The camera lift needs its left driven arm, 200 a year. It works in sewage and gets knocked. Datum: the lift shaft's axis on the arm's inner face; x toward the camera's pivot, y up from that line, thickness outward.

The shaft ends in a 10.97 mm square, 11.8 long and parallel to x, with an M5 screw and a 15 mm washer. It can put 22 N m into this arm alone. The camera's pivot is at x 240: a polymer bush 8 x 10 x 4 between a shoulder at the inner face and a washer 4.2 outside it.

A 50 N gas strut on the inner side helps to lift. Its far eye is fixed 217 ahead of the shaft and 27 below it. It works between 150 and 230 mm and must not reach either end while the arm swings from 2 to 61° above level. Its near eye turns on a sleeve with an 8 x 2 mm spigot and an M5 screw; you place it.

Where the strut takes hold decides the shape. On the straight line between the pivots, 73 mm out, it would give only about 0.9 N m with the arm down, when help is needed most. Raised 19.5 mm at the same place it gives 2.2 N m, and its length runs from 153 to 223 mm, inside its stroke. So the arm is cranked up to x 73, runs level to 172 and comes down to the pivot.

A flat, cranked outline in stainless 304 is quick to cut by laser from 12 mm plate. The full thickness stays at the root, for the broached square. Milling takes it to 8 mm from x 38 and to 4 mm at the tip, to suit the bush.

The arm is 16 mm wide. If the camera jams on its way up, the strut adds up to 3.8 N m to the 22 N m at the root. The section through the strut's hole then carries 108 N × 167 mm = 18.0 N m, or about 56 MPa, against roughly 200 at yield.

CAD program (build123d, mm):

```python
"""Left lift arm."""

from dataclasses import dataclass
from math import atan2, cos, degrees, radians, sin, tan
from build123d import *

Z = (0, 0, 1)
BASE = (Align.CENTER, Align.CENTER, Align.MIN)
PITCH = {2: 0.4, 2.5: 0.45, 3: 0.5, 4: 0.7, 5: 0.8, 6: 1, 8: 1.25}
TAP_DRILL = {2: 1.6, 2.5: 2.05, 3: 2.5, 4: 3.3, 5: 4.2, 6: 5, 8: 6.8}
LEAD_IN = 0.4
END_PLAY = 0.2
ARM_L = 240
ARM_W = 16
ARM_T = 8
ARM_ROOT_T = 12
ARM_TIP_T = 4
ARM_KNEES, ARM_CRANK, ARM_STEPS, ARM_SQUARE = (73, 172), 19.5, (38, 224), 11
PIVOT_BUSH_D = 10
SLEEVE_SPIGOT = (8, 2)


@dataclass(frozen=True)
class Holes:
    """Like holes: mouths, the way in, and the drill's size and depth; then what follows the drill."""
    name: str
    at: list
    along: tuple
    d: float
    depth: float
    thread: float = 0
    pitch: float = 0
    length: float = 0
    ream: float = 0
    sink: float = 0
    seat: tuple = ()
    point: float = 118


def tapped(name, at, along, m, length, pitch=None, depth=None, **more):
    core = m - pitch if pitch else TAP_DRILL[m]
    pitch = pitch or PITCH[m]
    return Holes(name, at, along, core, depth or round(length + 1.7 * pitch, 1), thread=m, pitch=pitch, length=length, **more)


def reamed(name, at, along, d, length, relief=0.7):
    return Holes(name, at, along, round(d * 2) / 2 - 0.25, length + relief, ream=d, length=length, sink=d + 0.6)


def polar(r, angle):
    return r * cos(radians(angle)), r * sin(radians(angle))


def drill(*groups):
    """Cuts holes into the part that is being built."""
    for h in groups:
        mouth = h.seat[0] if h.seat else h.thread or h.ream or h.d
        rim = [(0, 0), (h.sink / 2, 0), (mouth / 2, (h.sink - mouth) / 2)] if h.sink else [(0, 0), (mouth / 2, 0)]
        step = h.seat[1] if h.seat else h.length
        wall = [(mouth / 2, step), (h.d / 2, step)] if step else []
        tool = solid_of([*rim, *wall, (h.d / 2, h.depth), (0, h.depth + h.d / 2 / tan(radians(h.point / 2)))])
        add([Plane(p, z_dir=h.along).location * tool for p in h.at], mode=Mode.SUBTRACT)


def solid_of(outline):
    return Solid.revolve(Face(Wire.make_polygon([(r, 0, z) for r, z in outline])), 360, Axis.Z)


def block(x, y, z, mode=Mode.ADD):
    with Locations((min(x), min(y), min(z))):
        Box(abs(x[1] - x[0]), abs(y[1] - y[0]), abs(z[1] - z[0]), align=Align.MIN, mode=mode)


def rounded_polygon(points):
    """Corners (x, y) or (x, y, radius)."""
    with BuildSketch() as s:
        Polygon(*[p[:2] for p in points], align=None)
        for x, y, *radius in points:
            if radius:
                fillet(s.vertices().sort_by_distance((x, y, 0))[0], radius[0])
    return s.sketch


def seat(points, along, d, depth):
    """Bearing or spigot seats with their lead-in."""
    tool = solid_of([(0, 0), (d / 2 + LEAD_IN, 0), (d / 2, LEAD_IN), (d / 2, depth), (0, depth)])
    add([Plane(p, z_dir=along).location * tool for p in points], mode=Mode.SUBTRACT)


def sleeve_seats(points, along):
    """Bored seats for the spigots of pivot sleeves."""
    seat(points, along, SLEEVE_SPIGOT[0], SLEEVE_SPIGOT[1] + END_PLAY)


STRUT_PIN = (ARM_KNEES[0], ARM_CRANK)


def arm_holes(way):
    """way: 1 for the right arm, whose steps lie toward +Z, and -1 for the left."""
    return [
        reamed("tip bush", [(ARM_L, 0, way * ARM_TIP_T)], (0, 0, -way), PIVOT_BUSH_D, ARM_TIP_T + 1),
        tapped("strut screw", [(*STRUT_PIN, way * ARM_T)], (0, 0, -way), 5, ARM_T + 1.7),
        Holes("pilot for the square", [(0, 0, way * ARM_ROOT_T)], (0, 0, -way), ARM_SQUARE, ARM_ROOT_T + 0.5),
        Holes("tooling hole", [(16, 0, way * ARM_ROOT_T)], (0, 0, -way), 4, ARM_ROOT_T + 0.5),
    ]


def arm_outline():
    half, (first, second) = ARM_W / 2, ARM_KNEES
    bend = degrees(atan2(ARM_CRANK, ARM_L - second))
    u, v = polar(half, 90 - bend)
    shift = half * tan(radians(bend / 2))
    with BuildSketch() as outline:
        add(rounded_polygon([(-9, -14, 7), (first + shift, ARM_CRANK - half, 20), (second - shift, ARM_CRANK - half, 20), (ARM_L - u, -v),
                             (ARM_L + u, v), (second + shift, ARM_CRANK + half, 20), (first - shift, ARM_CRANK + half, 20), (-15, 9, 7)]))
        with Locations((ARM_L, 0)):
            Circle(half)
    return outline.sketch


def make_right_lift_arm():
    with BuildPart() as arm:
        extrude(arm_outline(), ARM_ROOT_T)
        for x, thickness in zip(ARM_STEPS, (ARM_T, ARM_TIP_T)):
            block((x, 2 * ARM_L), (-ARM_L, ARM_L), (thickness, ARM_ROOT_T), Mode.SUBTRACT)
        Box(ARM_SQUARE, ARM_SQUARE, ARM_ROOT_T, align=BASE, mode=Mode.SUBTRACT)
        sleeve_seats([(*STRUT_PIN, 0)], Z)
        drill(*arm_holes(1))
    return arm.part


result = mirror(make_right_lift_arm(), Plane.XY)
```
